- Closes one end of an oil cylinder that balances a robot's arm, and passes its push to a pin.
- Datum: the pin's centre, measured along the cylinder.
- Spherical bearing on the pin: 75 mm outside, outer ring 28 mm wide.
- Fork bosses stand on either side of the bearing's centre: one of 50 mm radius at 28 mm, one of 42 mm radius at 30 mm.
- The barrel's end face lies at 170. Its M84 × 1.5 thread runs to 190, and its 80 mm bore begins at 198.
- The piston comes as near as 232 in work, and 228 when the arm meets its stop.
- Oil at up to 380 bar, always pushing: 191 kN.
- Trapped air must be let out from the upper side.
- Nothing may reach more than 49 mm from the cylinder's axis.
- 300 a year.

The oil only ever pushes this piece against its pin, and that shapes it. The thread carries no pull, and the eye needs no more than 7.5 mm of wall round the bearing's far side, which the rounded end thins to about 4.5 mm at the flats. I turn it to 90 mm from 42CrMo4 bar, then mill and bore the eye.

The eye is 33 mm thick, which clears the bosses. Its flats run 58 mm from the centre, past the larger boss's 50 mm radius. The section left there is about 2,900 mm², so 191 kN gives 66 MPa. The bearing is pressed in against a 69 mm shoulder.

Beyond the thread a 79.96 mm spigot enters the bore. Its groove holds an O-ring with a back-up ring against 380 bar. The spigot ends at 220, 12 mm short of the piston in work and 8 mm at the arm's stop.

A 4 mm bleed hole starts at the end face's upper rim and slopes inward at 20°, under the groove, to an M10 × 1 port on top. A straight 6 mm hole that left 6 mm of steel under the groove would have its upper edge only 31 mm above the axis. The bore's top is at 40 mm, so with the cylinder on the robot a pocket of air up to 9 mm deep would stay above it. The sloping hole's mouth reaches 39.4 mm, which leaves 0.6 mm. It is also why the spigot runs on to 220: from 212 the same hole would cut into the groove. Now 2.4 mm of steel is left at the groove's front corner, where oil presses on both sides, and 4 mm under the back-up ring. An end mill starts the hole, since a drill would slip off the rim.

Bleeding the cylinder before it is fitted won't do, since its hose is joined afterwards and lets in new air. So it is bled on the robot, at a few bar and never at working pressure: the port is opened and oil let in until it comes out without bubbles. The hole is narrow enough for the oil to push the air down it.

CAD program (CadQuery, mm):

```python
"""Cylinder head. Z runs along the cylinder from the pin's centre, and -Y is the upper side."""

import math
import cadquery as cq

PRESS = 0.04


def drill_point(d):
    return d / 2 / math.tan(math.radians(59))


EYE_R = 45
EYE_HALF = 16.5
HEAD_END = 220
HEAD_GROOVE = (37.15, 200, 206.2)

groove_r, groove_z0, groove_z1 = HEAD_GROOVE
end_r = EYE_R - 1
arc_mid = end_r * math.sqrt(0.5)

head = (
    cq.Workplane("XZ")
    .moveTo(0, -EYE_R)
    .lineTo(1, -EYE_R)
    .threePointArc((1 + arc_mid, -1 - arc_mid), (EYE_R, -1))
    .polyline(
        [
            (EYE_R, 169.5), (44.5, 170), (40.8, 170), (40.8, 175),
            (42, 175), (42, 187.8), (40.8, 189), (39.98, 189),
            (39.98, groove_z0), (groove_r, groove_z0), (groove_r, groove_z1), (39.98, groove_z1),
            (39.98, HEAD_END - 2), (39, HEAD_END), (0, HEAD_END),
        ],
        includeCurrent=True,
    )
    .close()
    .revolve(360, (0, 0), (0, 1))
)

# Two flats and the seat of a GE 50 bearing
flat = cq.Workplane("YZ", origin=(EYE_HALF, 0, 0)).rect(120, 116).extrude(EYE_R - EYE_HALF + 1)

seat_r = (75 - PRESS) / 2
shoulder_r = 69 / 2
bearing_seat = (
    cq.Workplane("XY")
    .polyline([
        (EYE_HALF, 0), (EYE_HALF, seat_r + 1), (EYE_HALF - 1, seat_r), (-14, seat_r),
        (-14, shoulder_r), (-18, shoulder_r), (-18, 0),
    ])
    .close()
    .revolve(360, (0, 0), (1, 0))
)

# The bleed way starts at the top of the oil room and slopes under the groove to the port; it is cut from 2 above its mouth, to clear the rim
bleed_way = (
    cq.Workplane("XZ", origin=(0, -37.5, HEAD_END))
    .transformed(rotate=(20, 0, 0))
    .polyline([(0, 2.5), (2, 2.5), (2, 2 - 68), (0, 2 - 68 - drill_point(4))])
    .close()
    .revolve(360, (0, 0), (0, 1))
)

# M10 x 1, 12 deep; the tap drill goes 20 further
bleed_port = (
    cq.Workplane("XY", origin=(0, -EYE_R, 158))
    .polyline([(0, -0.5), (5, -0.5), (5, 12), (4.5, 12), (4.5, 32), (0, 32 + drill_point(9))])
    .close()
    .revolve(360, (0, 0), (0, 1))
)

result = (
    head
    .cut(flat)
    .cut(flat.mirror("YZ"))
    .cut(bearing_seat)
    .cut(bleed_way)
    .cut(bleed_port)
)
```
